This piece fixes a spray head to the end of a drone's boom. The boom is a 20 mm tube that ends 8 mm short of the head's axis and is glued in. Measured down from the boom's axis, the head's flat top is at 22 mm; it is 46 mm across and has a central spigot, 20 mm in diameter and 5 mm high, with an M5 thread 12 mm deep from its top. The head must come off with one screw, driven from above. With its nozzle it weighs about a quarter of a kilogram and sees 12 g in a hard landing, roughly 30 N. Low mass matters, since it hangs far out. Spray and rinse water reach it. We need 200 a year.

Two sockets at right angles and a hollow body suit nylon powder printing, which needs no mould for 200 a year.

The boom enters a sleeve 27 mm outside with a 20.3 mm bore, which grips it over 27 mm for glue. The head's spigot enters a 20.3 mm recess from below and centres the joint. The recess is 5.5 mm deep, since at exactly the spigot's height of 5 mm a print that comes out slightly shallow would stand on the spigot and gape at the rim. The M5 screw then clamps it through a 5.5 mm floor and 0.5 mm of clearance above the spigot, so a 16 mm screw reaches 10 mm into the head. A 10 mm well guides screw and key from above. Left open, this well would be a cup that holds about 4 ml of spray over the screw, ready to spill on whoever tips the boom. Each cap therefore has a rubber plug with a pull tab, 10.8 mm across and 10 mm long, pushed in until it is level with the low side of the well's mouth. It adds about 1 g and is pulled out by hand before the key goes in.

The outside starts at the head's 46 mm and tapers to a leaning horn that rises 60 mm above the boom. To save weight, it is a shell of 2.5 mm, measured level (just under 2 mm square to the horn's sloping back), with solid material only round the screw and sockets. The hollow is open underneath, so loose powder falls out, and the head's flat top closes it in use.

CAD program (CadQuery, mm):

```python
"""Head cap."""

import cadquery as cq

M5_CLEAR = 5.5
LEAD_IN = 0.5
PRINT_PLAY = 0.3  # on the diameter of a printed socket
BOOM_D = 20
BOOM_SHORT = 8
HEAD_D = 46
HEAD_TOP = -22
HEAD_SPIGOT, HEAD_CAP_WALL, HEAD_WELL = (20, 5), 2.5, 10
SPIGOT_GAP = 0.5  # above the head's spigot, so that the cap seats on its rim
HEAD_CAP_ROWS = [(-22, 0, 46), (0, 0, 46), (22, 4, 41), (42, 11, 30), (55, 16, 19), (60, 18, 8)]  # height, lean, diameter
HEAD_SCREW_Z = -11


def rod(diameter, start, end, plane="XY"):
    """A cylinder along the normal of a plane."""
    return cq.Workplane(plane).workplane(offset=start).circle(diameter / 2).extrude(end - start)


def head_horn(inset, rows):
    sections = [
        cq.Wire.makeCircle(diameter / 2 - inset, cq.Vector(lean, 0, height), cq.Vector(0, 0, 1))
        for height, lean, diameter in rows
    ]
    return cq.Workplane(obj=cq.Solid.makeLoft(sections))


socket = -HEAD_D / 2 - 12
hollow = (
    head_horn(HEAD_CAP_WALL, HEAD_CAP_ROWS[:-1])
    .cut(rod(HEAD_SPIGOT[0] + 6, HEAD_TOP, HEAD_SCREW_Z))
    .cut(rod(HEAD_WELL + 2 * HEAD_CAP_WALL, HEAD_TOP, HEAD_D * 2))
)
cap = (
    head_horn(0, HEAD_CAP_ROWS)
    .cut(hollow)
    .union(rod(BOOM_D + 7, socket, 0, "YZ"))
    .cut(rod(BOOM_D + PRINT_PLAY, socket, -BOOM_SHORT, "YZ"))
)
cap = cap.faces("<X").edges(cq.selectors.RadiusNthSelector(0)).chamfer(LEAD_IN)
cap = (
    cap.cut(rod(HEAD_SPIGOT[0] + PRINT_PLAY, HEAD_TOP, HEAD_TOP + HEAD_SPIGOT[1] + SPIGOT_GAP))
    .cut(rod(M5_CLEAR, HEAD_TOP, 0))
    .cut(rod(HEAD_WELL, HEAD_SCREW_Z, HEAD_D * 2))  # a rubber plug shuts its mouth
)

result = cap
```
